Owners lose loose caps. This one closes the charging socket of a pool robot, stays attached while the charger is plugged in, and is opened with a wet thumb.

Datum: the socket's axis at the panel's top face. The mouth is 14 mm wide through a 2 mm edge; below it the well widens to 15.6 mm. The socket's flange lies 10 mm down. A 4.4 mm hole goes through the same 2 mm panel, 13.7 mm toward the front. Under it there is a gap 8 mm wide between two walls, and a rubber sheet 10 mm below the top face.

On top, the panel is a half round of 15 mm radius about the socket, at the rear and sides. The button's mouth begins 20.7 mm to the front.

At 3 m depth water presses with 0.03 MPa. Chlorine, salt and sun all year. 50,000 a year.

Plug, lid and tether can be one piece if it is rubber, so I press it in silicone, which stays soft in sun and chlorine.

The lid is a disc 29 mm across and 4 mm thick, drawn out to a tip at the front that covers the tether's stem. The tip ends 17 mm from the axis, short of the button. With a whole rim the thumb would have nothing to lift by: the lid would lie flat on the panel right out to its edge and tip, with no gap under it. So the rim is cut away from below at the rear, 14 mm wide and 2 mm high, through to the hollow under the lid, and a thumbnail gets in; at the tip there is no room, as the stem stands 1.4 mm behind the edge.

The plug is 14.5 mm wide in the 14 mm mouth, so it seals by 0.25 mm all round. A 15.4 mm bead snaps under the edge. The plug is hollow, which lets the bead give way, and water at 3 m pushes it in with 0.03 × 154 = 4.6 N.

The tether is a 3.8 mm stem with a 6 mm head, tapered so that it can be pushed through the 4.4 mm hole once. It slides up 4.4 mm, enough to bring the bead out of the mouth. The plug reaches 5.5 mm below the lid, so its narrow end is then still 1.1 mm in; the cap has to be tipped up at the rear, and then it swings aside and hangs on its head.

The part in CadQuery (millimetres):

```python
"""Charging cap. A teardrop with its tip to the front. Its hollow plug seals in the panel's mouth and snaps under it; a long headed stem tethers it."""

import math
import cadquery as cq

PANEL_WALL = 2
SOCKET_Y = 5
WELL_D = 14
CAP_D, CAP_T, CAP_TIP = 29, 4, 18
TIP_R = 4
NAIL_W = 14  # opening under the rim at the rear, for a thumbnail
TETHER_Y = -8.7
TETHER_D = 3.8
TETHER_HEAD = 6
TETHER_SLACK = 4.4


def turned(profile):
    """A solid revolved about z from its (r, z) corners."""
    return cq.Workplane("XZ").polyline(profile).close().revolve(360, (0, 0, 0), (0, 1, 0))


r, plug, tether = CAP_D / 2, WELL_D / 2, TETHER_Y - SOCKET_Y
stem, head, neck = TETHER_D / 2, TETHER_HEAD / 2, -PANEL_WALL - TETHER_SLACK
bead = [(plug + 0.25, -PANEL_WALL), (plug + 0.7, -PANEL_WALL - 0.4), (plug + 0.7, -PANEL_WALL - 1.2), (plug - 0.7, -5.5)]

touch = math.acos(r / CAP_TIP)
tx, ty = math.sin(touch), -math.cos(touch)
tip_y = -CAP_TIP + TIP_R * CAP_TIP / r  # centre of the rounded tip
cap = (
    cq.Workplane("XY")
    .moveTo(-r * tx, r * ty)
    .threePointArc((0, r), (r * tx, r * ty))
    .lineTo(TIP_R * tx, tip_y + TIP_R * ty)
    .threePointArc((0, tip_y - TIP_R), (-TIP_R * tx, tip_y + TIP_R * ty))
    .close()
    .extrude(CAP_T)
    .faces(">Z")
    .edges()
    .fillet(1)
)

hollow = -tether - stem - 0.8
hollow_top = hollow - CAP_T / 2 * math.tan(math.radians(5))
cap = cap.cut(turned([(0, 0), (hollow, 0), (hollow_top, CAP_T / 2), (0, CAP_T / 2)]))
# its upper half opens the rim, as high as the hollow and through to it
cap = cap.cut(cq.Workplane("XY").box(NAIL_W, 13, CAP_T).translate((0, r, 0)))
cap = cap.union(turned([(plug - 2, CAP_T / 2), (plug - 1.8, -5.5), *bead[::-1], (plug + 0.25, CAP_T / 2)]))
cap = cap.union(
    turned(
        [(0, 0), (stem, 0), (stem, neck), (head, neck), (head, neck - 0.8), (stem - 0.4, neck - 3.2), (0, neck - 3.2)]
    ).translate((0, tether, 0))
)

result = cap
```
